An off-centre weight whirls at the nose of a toy at up to 3,000 rpm, pulling sideways with 3.7 N. Design the shaft that carries it. Distances run forward from the rear face of the inner bearing.

| Neighbour | From, to (mm) | Hole (mm) |
|---|---|---|
| Inner bearing, steel sheet | 0 to 0.7 | 1.2 |
| Plastic pinion, pressed on | 1.7 to 5.4 | 1.2 |
| Front bush, relieved | 5.6 to 9.3 | 1.8 |
| Front bush, bearing land | 9.3 to 11.3 | 1.6 |
| Weight's brass hub, pressed on | 11.5 to 19.2 | 1.55 |

The shaft goes into the hub first. It is then pushed rearward through the bush and the pinion, which needs a stop at 5.4. An upright arbor stands at -1.7, and the shaft floats 0.2 mm each way.

A knock can put 20 N across the weight at up to 18.3. The shaft must not bend, as a bent one stops the toy. 50,000 a year.

The order of assembly sets the shape: nothing tight may pass a bearing. The diameters therefore step up from the tail: 1.1 mm in the inner bearing, 1.3 mm over the pinion's knurl, 1.5 mm in the bush, and 1.6 mm over the knurl in the hub. The step at 5.4 mm is the pinion's stop.

The hub's knurl covers only the last 5.5 mm, so it stays well in front of the bush. The shaft is 19.9 mm long and ends flush with the hub; its tail stops 1 mm short of the upright arbor.

The 20 N knock acts up to 8 mm from the middle of the bush's land. That is 160 N mm, or 480 MPa in the 1.5 mm journal. Bolt steel 23MnB4, hardened and tempered to 36 HRC, yields at about 1,000 MPa, which leaves a margin of two.

Heading in steps from wire suits a plain stepped pin at this volume. Both ends have a 0.3 mm chamfer to lead in.

The part in FreeCAD (millimetres):

```python
"""Weight shaft. It is built forward along z from its tail, which lies 0.7 mm behind the inner bearing's rear face.
The places among the constants are measured from the key's axis, 22.9 mm behind that face."""

import FreeCAD as App
import Part
from FreeCAD import Vector

FLOAT = 0.2
LEAD = 0.3
FRAME_T = 0.7
FRONT = 29.5
STAKE_H = 0.3
SHAFT_D, SHAFT_FROM, TAIL_D, PINION_SEAT_D, HUB_SEAT_D, HUB_SEAT_L = 1.5, 22.2, 1.1, 1.3, 1.6, 5.5  # the seats are measured over their knurls
OUTPUT_X = 24.6
PLATE_T = 1.6
PLATES = 4
WEIGHT_X = 34.8
WEIGHT_HUB_HEAD = (3.6, 0.9)
STACK = PLATES * PLATE_T
SHAFT_TO = WEIGHT_X + STACK + WEIGHT_HUB_HEAD[1]  # pressed in flush with the hub's head
OUTPUT_TO = FRONT - FRAME_T - STAKE_H - FLOAT
SHAFT_STEPS = [(TAIL_D, SHAFT_FROM), (PINION_SEAT_D, OUTPUT_X), (SHAFT_D, OUTPUT_TO), (HUB_SEAT_D, SHAFT_TO - HUB_SEAT_L), (0, SHAFT_TO)]

steps = []
for (d, start), (_, end) in zip(SHAFT_STEPS, SHAFT_STEPS[1:]):
    steps.append(Part.makeCylinder(d / 2, end - start, Vector(0, 0, start - SHAFT_FROM)))
shaft = steps[0].multiFuse(steps[1:]).removeSplitter()

length = SHAFT_TO - SHAFT_FROM
ends = [e for e in shaft.Edges if min(abs(e.CenterOfMass.z), abs(e.CenterOfMass.z - length)) < 1e-4]
shaft = shaft.makeChamfer(LEAD, ends)

result = shaft
Part.show(result)
```
